- Closes the back of a stepper motor and holds the rear bearing. z = 0 is the stator's rear face, z rearward.
- Stator: bore 50; outline 85 square with corners notched to 29 from the axis. The rotor ends at z = -2.7.
- Bearing 40 x 12, z = -0.5 to 11.5, sliding. A wave spring behind it works in a 1.6 gap.
- Shaft end, 16 across, rests at z = 12.8. A hard push must stop it after 0.3.
- Windings and a connection board fill an octagon 37.5 from axis to flats, outside a radius of 27.5, up to z = 11.6.
- A rubber grommet for the leads needs an opening in the -X side, 12.5 deep from z = 0. Both narrow by 3 degrees a side, from 16 wide at z = 0 to 14.6 at the bottom.
- Four M4 screws arrive from the front at (38, -24.5) and its quarter turns, with tips at z = 14 and 2,000 N each.
- Bearing load 166 N across. Room behind: 26.
- Yearly need: 50,000.

This is a closed cup with one accurate seat, so I die-cast it in aluminium A380, then turn, drill and tap it.

The 50 mm spigot, 2 high, centres the cup in the stator. It is turned together with the 40 mm bearing seat, so the two share one axis. The seat's floor lies at z = 13.1: this gives the spring its 1.6 and stops the shaft after 0.3. A shallow dish in the middle gives the boring bar its run-out, and the shaft lands on the ring around it.

The bell is 16 long, with 3 mm side walls at the rim and 2.5 behind the windings. The winding room has 3 degrees of draft, the outside 1. The lead opening is a notch from the open rim, so the core forms it without a slide.

Screw holes are 4.5 wide for the first 6 mm, then tapped M4. The screws engage 8 mm, twice their diameter, which suits threads in aluminium.

The model, in build123d:

```python
"""Rear bell."""

import math
from build123d import *

SIDE = 85
NOTCH = 29  # from the axis to the flanks of the corner notches
LOBE_R, NOTCH_R = 4.5, 6
FRONT_L, STACK_L, REAR_L = 19.5, 29.5, 16
REAR_Z = FRONT_L + STACK_L
SCREW_D = 4
SCREW_HOLE = 4.5
SCREW_LEAD_IN = 6
TIE = Vector(SIDE / 2 - LOBE_R, LOBE_R - NOTCH)
TIES = [quarter * Pos(TIE) for quarter in PolarLocations(0, 4)]
DRAFT, CORE_DRAFT, PIN_DRAFT = 1, 3, 1.5
STOCK, EDGE, NOSE_R, BLEND = 0.4, 0.3, 0.4, 0.5  # machining stock, broken edges, turned corners, cast edges
WALL, FLOOR, CAST_R, ROOM_R = 3, 2.5, 1, 2.5
SPIGOT_D, SPIGOT_H, SPIGOT_RELIEF = 50, 2, 0.5  # centres a bell in the stator's bore, H6/js6
DISH_D, DISH = 10, 0.5  # run-out for the boring bar in the rear floor
EXIT_W, EXIT_DEPTH = 16, 12.5  # lead notch
BEARING_D = 40
BEARING_W = 12
WAVE_GAP = 1.6  # free height 3.55 at 43 N/mm: 84 N of preload, 72 to 90 over the tolerances
REAR_BEARING_Z = 48.5
SPRING_SEAT_Z = REAR_BEARING_Z + BEARING_W + WAVE_GAP
POLES = 8
YOKE = 37.5


def slope(degrees):
    return math.tan(math.radians(degrees))


def drafted(plan, start, end, angle):
    """A plan drawn out along z from start to end, narrowing by its draft."""
    prisms = []
    for face in plan.faces():
        with BuildPart() as prism:
            extrude(Pos(0, 0, start) * face, end - start, dir=(0, 0, 1))
            draft(prism.faces().filter_by(Plane.XY, reverse=True), Plane.XY.offset(start), math.copysign(angle, end - start))
        prisms.append(prism.part)
    return prisms


def octagon(apothem):
    with BuildSketch() as plan:
        RegularPolygon(apothem, POLES, major_radius=False, rotation=180 / POLES)
    return plan.sketch


def outline(inset=0):
    """The stator's outline: a square with notched corners."""
    with BuildSketch() as plan:
        for turn in (0, 90):
            Rectangle(SIDE - 2 * inset, 2 * (NOTCH - inset), rotation=turn)
        fillet(plan.vertices().sort_by_distance((0, 0, 0))[:4], NOTCH_R + inset)
        fillet(plan.vertices().sort_by_distance((0, 0, 0))[-8:], LOBE_R - inset)
    return plan.sketch


def coil_room(rim, floor):
    """The hollow of a bell; the four lobes without a screw are cored out too."""
    with BuildPart() as room:
        with BuildSketch(mode=Mode.PRIVATE) as plan:
            add(octagon(SIDE / 2 - WALL))
            with PolarLocations(0, 4):
                Rectangle(SIDE / 2 - WALL, NOTCH - WALL, align=Align.MIN)
            fillet(plan.vertices(), ROOM_R)
        add(drafted(plan, rim, floor, CORE_DRAFT))
        fillet(room.faces().filter_by(Plane.XY).sort_by_distance((0, 0, floor))[0].edges(), CAST_R)
    return room.part


def hub(top, root, seat):
    """A bearing hub as cast: its outside runs from top to root, its bore from top to seat."""
    outer, inner = SPIGOT_D / 2 + STOCK, BEARING_D / 2 - STOCK
    foot = outer + abs(root - top) * slope(PIN_DRAFT)
    floor = inner - abs(seat - top) * slope(PIN_DRAFT)
    buried = root + math.copysign(CAST_R, root - top)
    with BuildPart() as ring:
        with BuildSketch(Plane.XZ) as section:
            Polygon((0, seat), (floor, seat), (inner, top), (outer, top), (foot, root), (foot + 2 * CAST_R, root),
                    (foot + 2 * CAST_R, buried), (0, buried), align=None)
            fillet([section.vertices().sort_by_distance(corner)[0] for corner in ((foot, root, 0), (floor, seat, 0))], CAST_R)
        revolve(axis=Axis.Z)
    return ring.part


def turned_side(depth):
    """What the lathe takes off a bell in one chucking: stator face at z = 0, spigot, and bearing seat to depth."""
    spigot, seat, past = SPIGOT_D / 2, BEARING_D / 2, -SPIGOT_H - EDGE
    with BuildPart() as chips:
        with BuildSketch(Plane.XZ) as section:
            Polygon((0, depth), (seat, depth), (seat, EDGE - SPIGOT_H), (seat + 2 * EDGE, past), (spigot - 2 * EDGE, past),
                    (spigot, EDGE - SPIGOT_H), (spigot, SPIGOT_RELIEF), (YOKE, 0), (SIDE, 0), (SIDE, past), (0, past), align=None)
            fillet([section.vertices().sort_by_distance(corner)[0] for corner in ((seat, depth, 0), (spigot, SPIGOT_RELIEF, 0))], NOSE_R)
        revolve(axis=Axis.Z)
    return chips.part


def lead_notch():
    with BuildPart() as notch:
        with BuildSketch(Plane.XY.offset(-STOCK)):
            with Locations(((WALL - SIDE) / 2, 0)):
                Rectangle(3 * WALL, EXIT_W)
        extrude(amount=EXIT_DEPTH + STOCK, taper=CORE_DRAFT)
    return notch.part


def rear_casting():
    seat = SPRING_SEAT_Z - REAR_Z - STOCK
    with BuildPart() as bell:
        add(drafted(outline(), -STOCK, REAR_L, DRAFT))
        fillet(bell.edges().group_by(Axis.Z)[-1], BLEND)
        add(coil_room(-STOCK, REAR_L - FLOOR), mode=Mode.SUBTRACT)
        add(hub(-SPIGOT_H, REAR_L - FLOOR, seat))
        with BuildSketch(Plane.XY.offset(seat)):
            Circle(DISH_D / 2)
        extrude(amount=STOCK + DISH, taper=30, mode=Mode.SUBTRACT)
        add(lead_notch(), mode=Mode.SUBTRACT)
    return bell.part


with BuildPart() as bell:
    add(rear_casting())
    add(turned_side(SPRING_SEAT_Z - REAR_Z), mode=Mode.SUBTRACT)
    with Locations(TIES), Locations(Rot(180, 0, 0)):  # tapped M4
        CounterBoreHole(SCREW_D / 2, SCREW_HOLE / 2, SCREW_LEAD_IN)

result = bell.part
```
